Ten fuses in a wheeled load bank stand on an upright steel plate, 680 wide and 2 thick. It needs a crosswise support behind them. Take x from the cabinet's centre and depth from the plate's back.

The plate is held to this support by four M5 screws in one level line, at x -285, -105, 75 and 255. Crews push and pull the fuses, which lie between x -255 and 285, with up to 200 N; the plate may then move 1 mm.

The plate's side edges are folded back by 33. It comes straight in from the front, after the support is in place. The support ends on the rear faces of two posts, 50 square and centred at x ±400; these faces lie 112 ahead of the plate's back. The side panels' folds begin at x ±410.

Intake air at up to 45 °C crosses behind the plate from both sides. A 7 mm cable must be tied there at x -100. We build 60 a year.

Stiffness matters here, since 200 N on a fuse may move the plate by only 1 mm. The load acts front to back, so I lay a 4 mm S235 web level, 40 deep in that direction. It also meets the intake air edge-on.

It is laser cut, and its front edge, folded up to a height of 26, lies against the plate. Four tapped M5 holes there have 4 / 0.8 = 5 turns of thread.

The posts stand ahead of the plate, so each end of the web passes behind the plate's fold and runs forward as an arm about 24 wide. It clears the fold by 5 mm behind and outside, and the plate can slide in between the arms. The tips stop at x ±405, 5 short of the panel folds. Where the web narrows to 24, one end taking all 200 N gives 200 x 63 / (4 x 24² / 6) = 33 MPa.

An 8 x 4 slot at x -100 takes the cable tie. The movement is still to be tested.

CAD program (build123d, mm):

```python
"""Fuse bearer."""

from collections import namedtuple
from itertools import pairwise
from build123d import *

UP = Vector(0, 0, 1)
FRONT = Vector(0, -1, 0)


def both(v):
    return [-v, v]


def grid(us, vs):
    return [(u, v) for v in vs for u in us]


def row(count, pitch, middle=0):
    return [middle + (k - (count - 1) / 2) * pitch for k in range(count)]


PLATE = 2
WIDTH = 850
DEPTH = 900
TUBE = 50
OPEN_D = DEPTH - 2 * TUBE
FOLD = 15
RIDGE_SLOT = (8, 4)
RIDGE_WEB = 5
GEAR_Y = -290
GEAR_W = 680
GEAR_FOLD = 35
Bearer = namedtuple("Bearer", "name z xs tie")  # these two bearers back the plate's middle, and reach round its folds to the front posts
BREAKER_BEARER, FUSE_BEARER = MID_BEARERS = Bearer("Breaker bearer", 900, (*both(90), *both(300)), -205), Bearer("Fuse bearer", 1290, row(4, 180, -15), -100)
WEB_T, WEB_W, WEB_DROP, WEB_FOLD, WEB_ARM, WEB_CLEAR = 4, 40, 18, 26, 24, 5  # the aim, still to be tested: 200 N on a fuse move the plate by under 1


def bend_radius(t):
    """Inside: the sheet's own thickness, but at least 2."""
    return max(t, PLATE)


def setback(t):
    return bend_radius(t) + t


CUT, MIDDLE = Mode.SUBTRACT, ((0, 0),)


def pull(sketch, plane, start, end, mode):
    """Extrudes a sketch between two levels over a plane, into the part that is being built."""
    extrude(plane.offset(min(start, end)) * sketch.sketch, abs(end - start), dir=plane.z_dir, mode=mode)


def slab(w, h, start, end, at=MIDDLE, r=0, mode=Mode.ADD, plane=Plane.XY):
    """An extruded rectangle at each spot, with corners of radius r."""
    with BuildSketch() as sketch:
        with Locations(*at):
            RectangleRounded(w, h, r) if r else Rectangle(w, h)
    pull(sketch, plane, start, end, mode)


def disc(d, start, end, at=MIDDLE, mode=Mode.ADD, plane=Plane.XY):
    with BuildSketch() as sketch:
        with Locations(*at):
            Circle(d / 2)
    pull(sketch, plane, start, end, mode)


def outline(corners):
    """A polygon; a third number rounds that corner."""
    with BuildSketch() as sketch:
        Polygon(*[corner[:2] for corner in corners], align=None)
        for u, v, r in (corner for corner in corners if len(corner) == 3):
            fillet(sketch.vertices().sort_by_distance((u, v, 0))[0], r)
    return sketch


def prism(corners, start, end, mode=Mode.ADD, plane=Plane.XY):
    pull(outline(corners), plane, start, end, mode)


def holes(d, at=MIDDLE, start=-10, end=10, plane=Plane.XY):
    disc(d, start, end, at, CUT, plane)


def strip(path, t, start, end, plane=Plane.XZ):
    """Sheet that is folded square along this middle line."""
    points, r = [Vector(p) for p in path], bend_radius(t)
    lefts = [UP.cross(b - a).normalized() * t / 2 for a, b in pairwise(points)]
    sides = []
    for side in (1, -1):
        bends = [(*tuple(p + (a + b) * side)[:2], r if side * a.cross(b).Z > 0 else r + t) for p, (a, b) in zip(points[1:], pairwise(lefts))]
        sides += [tuple(points[0] + lefts[0] * side)[:2], *bends, tuple(points[-1] + lefts[-1] * side)[:2]][::side]
    prism(sides, start, end, plane=plane)


def flange(way, reach, length, depth, t, middle=(0, 0)):
    """Folds an edge of a sheet that lies under z = 0 down, or up if the depth is negative; reach is to the outer face."""
    strip([(reach - setback(t) - t, -t / 2), (reach - t / 2, -t / 2), (reach - t / 2, -depth)], t, *both(length / 2), Plane(middle, way, way.cross(UP)))


bearer = FUSE_BEARER

edge, post, tab = setback(WEB_T) + WEB_T, -OPEN_D / 2 - GEAR_Y - PLATE, GEAR_W / 2 - WEB_ARM
inner, back, tip = GEAR_W / 2 + WEB_CLEAR, GEAR_FOLD - PLATE + WEB_CLEAR, WIDTH / 2 - FOLD - WEB_CLEAR
half = [(inner - 3 * WEB_CLEAR, edge), (inner - 3 * WEB_CLEAR, back, 4), (inner, back, 4), (inner, 0), (tip - WEB_ARM, post), (tip, post),
        (inner + WEB_ARM, 0), (inner + WEB_ARM, back + WEB_ARM, WEB_ARM), (tab, back + WEB_ARM), (tab - WEB_W, WEB_W)]
with BuildPart() as web:
    prism([*half, *[(-u, *rest) for u, *rest in reversed(half)]], -WEB_T, 0)
    flange(FRONT, 0, 2 * tab, WEB_T - WEB_FOLD, WEB_T)
    slab(*RIDGE_SLOT, -WEB_T, 0, [(bearer.tie, WEB_W - RIDGE_WEB - RIDGE_SLOT[1] / 2)], mode=CUT)
    holes(5, grid(bearer.xs, [WEB_DROP - WEB_T]), plane=Plane.XZ)

result = web.part
```
